The cap closes a differential carrier and brings air from a fixed feed to the locking piston. Sizes in mm; z runs from the ring gear's seat into the carrier.

- Case: joint at z -5, 112 H7 recess 7.5 deep.
- Ten M12 bolts on 160, heads on this side; two M6 x 16 screws, 90° from a bolt, ending at z -16.3.
- Locking gear: hub 45.94, to z -14; washer bears at z -3.1.
- Clutch gear: 103.8 across; 16 inner teeth 7.2 wide, from radius 36.4, corners 2.85; their backs rest at z -12.5. 2,500 Nm.
- Piston seal: 84 to 104, down to z -21.5.
- Bearing: 45 x 26, seated at z -32.5, 30 kN.
- O-rings on a 44.95 land at z -61.3 and -67.3; air between them, up to 10.3 bar.
- Bore liner: 39.03, z -70.5 to -15.1.
- Drills reach ten diameters.
- 2,000 a year.

Air has to pass under the bearing. A 2 mm drilling along the journal wall would be 22 diameters deep, so I mill a channel 1.5 mm deep in the bore and let the liner close it. A 1.5 mm port enters it from the land. A 5 mm feed, nine diameters deep, comes in from a bolt pocket, and a 3 mm hole links it to the piston groove. The feed's mouth is tapped for a plug.

The groove's floor lies at z -22, 0.5 mm clear of the seal. Sixteen 8 mm gaps in its inner wall take the clutch teeth with 0.4 mm each side.

The back is a cone with 31 mm pockets, which leave 5.5 mm under the bolt heads. Two notches beside the bearing seat admit a puller.

I forge it in 42CrMo4, temper and turn it, and fine turn the groove for the seal. Land, hub bore and teeth are then hardened, because things rub there, and the land is ground.

The model, in FreeCAD:

```python
"""Flange cap."""

import FreeCAD as App
import Part
from FreeCAD import Vector
from math import cos, radians, sin, sqrt

EDGE = 0.5  # broken edges
LEAD = 1  # lead-in chamfers
END_PLAY = 0.1
FLANGE_D, FLANGE_T = 183, 5
BOLTS, BOLT_CIRCLE, BOLT_HOLE, SCREW_ANGLE = 10, 160, 12.5, 90
SPIGOT_D, SPIGOT_L, SPIGOT_PLAY = 112, 5, 0.03
SCREW_D = 6
BEARING_BORE = 45
BEARING_W = 26
SEAT_D, SEAT_ROOT = BEARING_BORE + 0.02, 1
APEX_Z = 32
CAP_RIM, CAP_T, CAP_BACK_D = 5, 26, 144.5
BOSS_D, BOSS_FOOT_D, BOSS_H = 61, 72, 1.5
CAP_JOURNAL, LAND_D, LAND_L = 38, 44.95, 12.5  # the land is the bright, hardened band that the O-rings run on
POCKET_D, POCKET_FLOOR = 31, 5.5
SPOT_D, SPOT_FLOOR = 13, 15.5
PULLER_D, PULLER_CIRCLE = 25, 74
PISTON_IN, PISTON_OUT, PISTON_FLOOR = 84, 104, -22
AIR_ANGLE, PORT_D, PORT_SINK, OUTLET_D = 72, 1.5, 2.1, 3  # air drillings; an O-ring slides over the port at assembly
CHANNEL_D, CHANNEL_DEPTH = 12, 1.5
LINER_D = 39
LINER_EDGE = 0.3
FEED_D, FEED_Z = 5, -26.5  # outward in the back wall
PLUG_D = 6
PLUG_TAP = 8
GEAR_BACK = 34
HUB_BORE = 46
HUB_L = 12
WASHER_T = 1
DOGS = 16
DOG_ROOT_D = 72
DOG_GAP = 8
DOG_GAP_R = 3.25
CLUTCH_CLEAR = 0.5
CLUTCH_TEETH_W = 10
AIR_GROOVE_AT = 5.8
SPLIT_Z = -FLANGE_T
CAP_BACK_Z = SPLIT_Z - CAP_T
BOSS_Z = CAP_BACK_Z - BOSS_H
CAP_END_Z = BOSS_Z - CAP_JOURNAL
THRUST = GEAR_BACK + WASHER_T + END_PLAY  # apex to each thrust face
HUB_FLOOR = THRUST + HUB_L
CLUTCH_Z = APEX_Z - GEAR_BACK - CLUTCH_CLEAR  # front of the clutch gear, unlocked
DOG_FLOOR_Z = CLUTCH_Z - CLUTCH_TEETH_W
HOUSING_Z = BOSS_Z - BEARING_W
PORT_Z = HOUSING_Z - AIR_GROOVE_AT
SPIGOT_R = (SPIGOT_D - SPIGOT_PLAY) / 2
CHANNEL_R = LINER_D / 2 + CHANNEL_DEPTH - CHANNEL_D / 2
CHANNEL_FROM, CHANNEL_TO = PORT_Z - PORT_D / 2 - EDGE, FEED_Z + FEED_D / 2 + EDGE
FEED_R = (BOLT_CIRCLE - POCKET_D) / 2
PISTON_R = (PISTON_IN + PISTON_OUT) / 4
CAP_OUTSIDE = [
    (LAND_D / 2 - EDGE, CAP_END_Z), (LAND_D / 2, CAP_END_Z + LEAD), (LAND_D / 2, CAP_END_Z + LAND_L),
    (SEAT_D / 2, CAP_END_Z + LAND_L + EDGE), (SEAT_D / 2, BOSS_Z - SEAT_ROOT), (SEAT_D / 2 + SEAT_ROOT, BOSS_Z, SEAT_ROOT),
    (BOSS_D / 2, BOSS_Z), (BOSS_FOOT_D / 2, CAP_BACK_Z), (CAP_BACK_D / 2, CAP_BACK_Z), (FLANGE_D / 2, SPLIT_Z - CAP_RIM)]
CAP_FRONT = [
    (FLANGE_D / 2, SPLIT_Z - EDGE), (FLANGE_D / 2 - EDGE, SPLIT_Z), (SPIGOT_R + LEAD, SPLIT_Z),
    (SPIGOT_R, SPLIT_Z + LEAD, LEAD), (SPIGOT_R, SPLIT_Z + SPIGOT_L - EDGE), (SPIGOT_R - EDGE, SPLIT_Z + SPIGOT_L)]
CAP_INSIDE = [
    (PISTON_OUT / 2 + EDGE, SPLIT_Z + SPIGOT_L), (PISTON_OUT / 2, SPLIT_Z + SPIGOT_L - LEAD), (PISTON_OUT / 2, APEX_Z - THRUST),
    (HUB_BORE / 2 + LEAD, APEX_Z - THRUST), (HUB_BORE / 2, APEX_Z - THRUST - LEAD), (HUB_BORE / 2, APEX_Z - HUB_FLOOR + EDGE),
    (HUB_BORE / 2 - EDGE, APEX_Z - HUB_FLOOR, EDGE), (LINER_D / 2, APEX_Z - HUB_FLOOR),
    (LINER_D / 2, CAP_END_Z + LINER_EDGE), (LINER_D / 2 + LINER_EDGE, CAP_END_Z)]


def section(points):
    """A closed outline in the XZ plane, to be revolved about Z."""
    edges = []
    start = Vector(points[0][0], 0, points[0][1])
    for x, z, *radius in points[1:] + points[:1]:
        end = Vector(x, 0, z)
        if radius:
            # the arc bulges to the left of its chord
            chord = end - start
            sagitta = radius[0] - sqrt(radius[0] ** 2 - (chord.Length / 2) ** 2)
            left = Vector(-chord.z, 0, chord.x).normalize()
            middle = (start + end) * 0.5 + left * sagitta
            edges.append(Part.Arc(start, middle, end).toShape())
        else:
            edges.append(Part.LineSegment(start, end).toShape())
        start = end
    return Part.Face(Part.Wire(edges))


def polar(r, angle, z=0):
    return Vector(r * cos(radians(angle)), r * sin(radians(angle)), z)


def drilling(at, along, d, depth):
    """The room that a drill leaves, from a little before its mouth."""
    return Part.makeCylinder(d / 2, d + depth, at - along * d, along)


def fillet_floor(shape):
    """Round all edges of the bottom face."""
    top = shape.BoundBox.ZMin + EDGE
    return shape.makeFillet(EDGE, [e for e in shape.Edges if e.BoundBox.ZMax < top])


def dog_gaps():
    """The room of the clutch gaps, upward from their filleted floors."""
    length = PISTON_R - DOG_ROOT_D / 2
    gap = Part.makeBox(length, DOG_GAP, CLUTCH_TEETH_W, Vector(DOG_ROOT_D / 2, -DOG_GAP / 2, DOG_FLOOR_Z))
    gap = gap.makeFillet(DOG_GAP_R, [e for e in gap.Edges if e.BoundBox.ZLength > CLUTCH_TEETH_W / 2])
    gap = fillet_floor(gap)
    return [gap.rotated(Vector(0, 0, 0), Vector(0, 0, 1), i * 360 / DOGS) for i in range(DOGS)]


def air_drillings():
    """Mouth, direction, diameter and depth of the feed, the port in the seal land and the outlet to the piston."""
    inward = polar(-1, AIR_ANGLE)
    return [
        (polar(FEED_R, AIR_ANGLE, FEED_Z), inward, FEED_D, FEED_R - LINER_D / 2),
        (polar(LAND_D / 2, AIR_ANGLE, PORT_Z), inward, PORT_D, (LAND_D - LINER_D) / 2),
        (polar(PISTON_R, AIR_ANGLE, PISTON_FLOOR), Vector(0, 0, -1), OUTLET_D, PISTON_FLOOR - FEED_Z)]


groove_h = APEX_Z - THRUST - PISTON_FLOOR
groove = Part.makeCylinder(PISTON_OUT / 2, groove_h, Vector(0, 0, PISTON_FLOOR))
groove = groove.cut(Part.makeCylinder(PISTON_IN / 2, groove_h, Vector(0, 0, PISTON_FLOOR)))
groove = fillet_floor(groove)

cap = section(CAP_OUTSIDE + CAP_FRONT + CAP_INSIDE).revolve(Vector(0, 0, 0), Vector(0, 0, 1), 360)
cap = cap.cut(groove)
for gap in dog_gaps():
    cap = cap.cut(gap)

for i in range(BOLTS):
    at = polar(BOLT_CIRCLE / 2, i * 360 / BOLTS, CAP_BACK_Z)
    cap = cap.cut(Part.makeCylinder(POCKET_D / 2, CAP_T - POCKET_FLOOR, at))
    cap = cap.cut(Part.makeCylinder(BOLT_HOLE / 2, CAP_T, at))
for angle in (SCREW_ANGLE, SCREW_ANGLE + 180):
    at = polar(BOLT_CIRCLE / 2, angle, CAP_BACK_Z)
    cap = cap.cut(Part.makeCylinder(SPOT_D / 2, CAP_T - SPOT_FLOOR, at))
    cap = cap.cut(Part.makeCylinder(SCREW_D / 2, CAP_T, at))

# notches for a bearing puller
for angle in (SCREW_ANGLE, SCREW_ANGLE + 180):
    cap = cap.cut(Part.makeCylinder(PULLER_D / 2, BOSS_H, polar(PULLER_CIRCLE / 2, angle, BOSS_Z)))
channel = Part.makeCylinder(CHANNEL_D / 2, CHANNEL_TO - CHANNEL_FROM, polar(CHANNEL_R, AIR_ANGLE, CHANNEL_FROM))
cap = cap.cut(channel)

for hole in air_drillings():
    cap = cap.cut(drilling(*hole))
cap = cap.cut(drilling(polar(FEED_R, AIR_ANGLE, FEED_Z), polar(-1, AIR_ANGLE), PLUG_D, PLUG_TAP))

# 90 degree countersink, PORT_SINK wide at the land and begun outside it
port_mouth = polar(LAND_D / 2 + PORT_SINK / 2, AIR_ANGLE, PORT_Z)
cap = cap.cut(Part.makeCone(PORT_SINK, 0, PORT_SINK, port_mouth, polar(-1, AIR_ANGLE)))

result = cap.removeSplitter()
Part.show(result)
```
